- Outer cover of a clamp's sensor: holds lamps, solder joints and the lead's entry, all potted.
- Datum: middle of its lead end, on the mounting face; x toward the clamp's head, y across, z outward.
- The face is 34 mm wide and begins at x 6. Before that lies a flange, level with it, which the box must not touch. A bracket begins at x 28.
- Two M3 x 10 screws at x 23.5, y ±12.5. The box must slide 0.7 mm either way along x to set the switch points.
- A board enters at x 8.6 to 18.2, up to z 7.4. Its carrier's foot, y -1.9 to 5.3, ends at x 19.8 and z 3.9.
- A foam gasket round both, x 5.4 to 23.4 and y -5.5 to 8.9, seals the resin's face to the head. It is 1.5 mm thick and squeezed to 1 mm.
- Light pipes of 1.5 mm at x 12.4, 14.6 and 16.8, y 2.4.
- Lead sleeve 6 mm across with an 8 mm collar, axis at z 2.8; it must hold against a pull.
- Weld spatter, dust; 1,000 a year.

This is a small shell with many details on its inside, which suits moulding. PBT-GF30 is stiff at the screws and matches the carrier to which it is potted.

The box is 27 x 32 x 9.5 mm with 1.6 mm walls, so the roof clears the board by 0.5 mm. The screw end steps down to 5.5 mm. An M3 x 10 then reaches 4.5 mm into the housing, and its head stays below the roof. Slots 3.4 mm wide give the 0.7 mm of setting each way, and the bracket is still clear.

At the lead end the underside is cut back by 1 mm as far as x 7.5, to rest the box on the head and not on the flange. The side walls need 6 + 0.7 of setting + 0.2 of play at the screws = 6.9 mm, and the other 0.6 mm is for tolerances. A cut that ended at x 5.5 would leave the walls 0.5 mm over the flange, and 1.2 mm when the box is set fully back. Only the flange's rounded edges, 0.17 mm lower there, would keep them apart, and tolerances can use that up. A 5.6 mm notch in the lead end takes the sleeve. Its collar lies behind the wall and carries the pull.

Inside, a rib 0.9 mm thick frames the carrier's foot on three sides and places it before the resin sets. Three 1.6 mm holes take the light pipes.

The model, in CadQuery:

```python
"""Sensor box."""

import math

import cadquery as cq

CLEARANCE = {3: 3.4, 4: 4.5, 5: 5.5, 6: 6.6}
HEAD_BOTTOM = -67
DRAFT = 1
BOX_END, BOX_L, BOX_W, BOX_H, BOX_R, BOX_WALL = -73, 27, 32, 9.5, 0.4, 1.6
EAR_L, EAR_H, BOX_RELIEF = 7, 5.5, 1
BOX_M = 3
BOX_SCREW_Z = 12.5
BOX_SCREW_Y = BOX_END + BOX_L - EAR_L / 2
SETTING = 0.7                   # slots under the box's screws shift the switch points so far each way
FLOOR_R, SOCKET_T, SOCKET_Z, SOCKET_PLAY = 0.5, 0.9, 1.8, 0.2   # a rib from the roof down to SOCKET_Z takes the carrier's foot
SLEEVE_NOTCH = 5.6
SLEEVE_COLLAR_L = 1.5
SLEEVE_END = BOX_WALL + 0.1 + SLEEVE_COLLAR_L
LAMP_YS = (-60.6, -58.4, -56.2)
PIPE_HOLE = 1.6
PIPE_Z = 2.4
PIPE_PLACES = [(y - BOX_END, PIPE_Z) for y in LAMP_YS]
SWITCH_H = 4.7
BOARD_T = 1.2
FOOT_TOP = -54.8
CARRIER_WALL = 1.2
CARRIER_FLOOR = 1.3
CARRIER_GAP = 0.4
CARRIER_RIM, CARRIER_UNDER, CARRIER_EDGE = BOARD_T / 2 + SWITCH_H, BOARD_T / 2 + CARRIER_FLOOR, CARRIER_GAP + CARRIER_WALL
CARRIER_FOOT = FOOT_TOP + CARRIER_EDGE
TONGUE_Y = -60.5
FLARE = BOX_H * math.tan(math.radians(DRAFT))   # what the draft adds to each side over the box's height


def oblong(x0, y0, x1, y1, r):
    """A rectangle between two corners, with round corners."""
    return (
        cq.Workplane("XY", origin=((x0 + x1) / 2, (y0 + y1) / 2, 0))
        .sketch()
        .rect(x1 - x0, y1 - y0)
        .vertices()
        .fillet(r)
        .finalize()
    )


def cored(face, depth, floor_r=FLOOR_R):
    """The room of a moulded pocket, with draft and a rounded floor."""
    return face.extrude(depth, taper=DRAFT).edges(">Z").fillet(floor_r)


def box_body():
    """The sensor box's outside."""
    body = oblong(0, -BOX_W / 2, BOX_L, BOX_W / 2, BOX_R).extrude(BOX_H, taper=DRAFT)
    length = BOX_L + EAR_L
    above_ears = (
        cq.Workplane("XY", origin=(BOX_L - EAR_L + length / 2, 0, EAR_H))
        .rect(length, 2 * BOX_W)
        .workplane(offset=BOX_H)
        .rect(length + 2 * FLARE, 2 * BOX_W + 2 * FLARE)
        .loft()
    )
    return body.cut(above_ears)


def socket(grow):
    """The outline of the rib round the carrier's foot, grown by so much on every side."""
    start, foot = TONGUE_Y - BOX_END - 2 - grow, CARRIER_FOOT + SOCKET_PLAY - BOX_END
    low, high = -CARRIER_UNDER - SOCKET_PLAY, CARRIER_RIM + SOCKET_PLAY
    inner, outer = -grow, SOCKET_T + grow
    return [(start, low - inner), (foot + inner, low - inner), (foot + inner, high + inner), (start, high + inner),
            (start, high + outer), (foot + outer, high + outer), (foot + outer, low - outer), (start, low - outer)]


def box_room():
    """The box's inside: a deep chamber, and a shallow one up to and between the screws, less the rib round three sides of the carrier's foot."""
    step, side = BOX_L - EAR_L - BOX_WALL + 0.2, BOX_W / 2 - BOX_WALL
    room = cored(oblong(BOX_WALL, -side, step, side, 0.8), BOX_H - BOX_WALL)
    for x1, y in ((BOX_L - EAR_L - 0.2, side), (BOX_L - BOX_WALL, BOX_SCREW_Z - 3.3)):
        room = room.union(cored(oblong(step - 3, -y, x1, y, 0.8), EAR_H - BOX_WALL))
    rib = (
        cq.Workplane("XY", origin=(0, 0, SOCKET_Z))
        .polyline(socket(0))
        .close()
        .workplane(offset=BOX_H)
        .polyline(socket(FLARE))
        .close()
        .loft()
    )
    return room.cut(rib)


box = box_body().cut(box_room())

# The relief clears the flange even when the box is set fully back; 0.8 is for play at the screws and tolerances
box = box.cut(cq.Workplane("XY").box(2 * (HEAD_BOTTOM - BOX_END + SETTING + 0.8), 2 * BOX_W, 2 * BOX_RELIEF))

box = box.cut(cq.Workplane("YZ").slot2D(2 * SLEEVE_NOTCH, SLEEVE_NOTCH, 90).extrude(SLEEVE_END))

box = box.cut(
    cq.Workplane("XY")
    .pushPoints([(BOX_SCREW_Y - BOX_END, k * BOX_SCREW_Z) for k in (-1, 1)])
    .slot2D(2 * SETTING + CLEARANCE[BOX_M], CLEARANCE[BOX_M])
    .extrude(BOX_H, taper=DRAFT / 2)
)

box = box.cut(
    cq.Workplane("XY", origin=(0, 0, BOX_H))
    .pushPoints(PIPE_PLACES)
    .circle(PIPE_HOLE / 2)
    .extrude(-(BOX_WALL + 0.1))
)

result = box
```
